Two folding blades are joined to a drone's motor by this part, which turns at up to 6,500 rpm with 3.2 N m peak torque in spray; the yearly need is 600. The motor's top face has a 10 mm spigot, 2 mm high, and four M3 threads on a 24 mm circle. Each blade pivots 27 mm from the axis on a 6 mm steel spacer, 9 mm long, clamped by an M4 bolt and locknut (7 mm across flats, 5 mm high) under a strap that joins both pivots; blade and washers take 6.7 mm of the spacer, a blade weighs 29 g with its centre about 128 mm from the axis, and it must be able to fold about 130 degrees either way.

Centrifugal pull rules here, not torque: 0.029 kg x 0.128 m x (681 rad/s)² = 1.7 kN a blade. The strap above takes about half.

I mill the hub from 6061. A 4 mm floor carries the four motor screws, and two 16 mm posts rise to 11 mm, so the blades pass over the screw heads. Each spacer sinks 2.3 mm into its post. Half the pull on 6 x 2.3 mm is about 60 MPa.

The bolt clamps strap, spacer and hub solid, and the blade swings on the spacer. The locknut sits in a pocket from below, 7.2 mm wide, so it cannot turn and stays clear of the motor.

A 10.02 mm bore centres the hub on the spigot. Round it stands an 18 mm boss, 14 mm high, which the folded blades rest against. Inside corners in plan have 4.2 mm radii for the cutter.

CAD program (build123d, mm):

```python
"""Rotor hub."""

import math
from build123d import *

CLEAR = {2.5: 2.9, 3: 3.4, 4: 4.5, 5: 5.5}
LEAD = 0.4  # chamfer at the mouth of a seat
MOTOR_SHAFT = 10
HUB_CIRCLE = 24
HUB_FLOOR = 4
HUB_POST = 11
PIVOT_X = 27
BLADE_T = 5
WASHER_T = 0.5
HUB_STOP = 18
HUB_H = 14
SPIGOT = MOTOR_SHAFT + 0.02
PIVOT_D, PIVOT_L, PIVOT_BOLT, WAVE_ROOM, NUT_POCKET = 6, 9, 4.2, 0.7, (11.4, 7.2, 6.2)
STRAP_Z = HUB_POST + 2 * WASHER_T + BLADE_T + WAVE_ROOM
ADD = Mode.ADD
CUT = Mode.SUBTRACT


def level(z):
    return Plane.XY.offset(z)


def turned(point, degrees):
    c, s = math.cos(math.radians(degrees)), math.sin(math.radians(degrees))
    return point[0] * c - point[1] * s, point[0] * s + point[1] * c


def ring_of(diameter, count=4, start=45):
    return [turned((diameter / 2, 0), start + 360 * k / count) for k in range(count)]


def both(*spots):
    return [(s * x, y) for s in (1, -1) for x, y in spots]


def pegs(plane, spots, diameter, amount, mode=ADD):
    with BuildSketch(plane) as sketch:
        with Locations(*spots):
            Circle(diameter / 2)
    extrude(sketch.sketch, amount, dir=plane.z_dir, mode=mode)


def holes(plane, spots, diameter, amount):
    pegs(plane, spots, diameter, amount, CUT)


def lead_in(plane, spots, diameter, way, size=LEAD):
    """Chamfers the mouths of bores that run along (1) or against (-1) the plane's normal."""
    r = diameter / 2
    for x, y in spots:
        mouth = Plane(plane.from_local_coords((x, y)), z_dir=plane.z_dir * way)
        add(Solid.make_cone(r + size, r - 0.2, size + 0.2, mouth), mode=CUT)


O = [(0, 0)]

with BuildPart() as part:
    with BuildSketch() as plan:
        Circle(19)
        SlotCenterToCenter(2 * PIVOT_X, 16)
        fillet([v for v in plan.vertices() if abs(v.X) < 20 and abs(v.Y) > 1], 4.2)
    extrude(amount=HUB_FLOOR)
    pegs(level(0), both((PIVOT_X, 0)), 16, HUB_POST)
    pegs(level(0), O, HUB_STOP, HUB_H)  # the folded blades rest against it
    holes(level(0), O, SPIGOT, HUB_H)  # centres on the motor's spigot
    lead_in(level(0), O, SPIGOT, 1)
    holes(level(0), ring_of(HUB_CIRCLE), CLEAR[3], HUB_FLOOR)
    holes(level(0), both((PIVOT_X, 0)), PIVOT_BOLT, HUB_POST)
    holes(level(STRAP_Z - PIVOT_L), both((PIVOT_X, 0)), PIVOT_D + 0.05, PIVOT_L)
    with BuildSketch():
        with Locations(*both((PIVOT_X, 0))):
            SlotOverall(*NUT_POCKET[:2])
    extrude(amount=NUT_POCKET[2], mode=CUT)

result = part.part
```
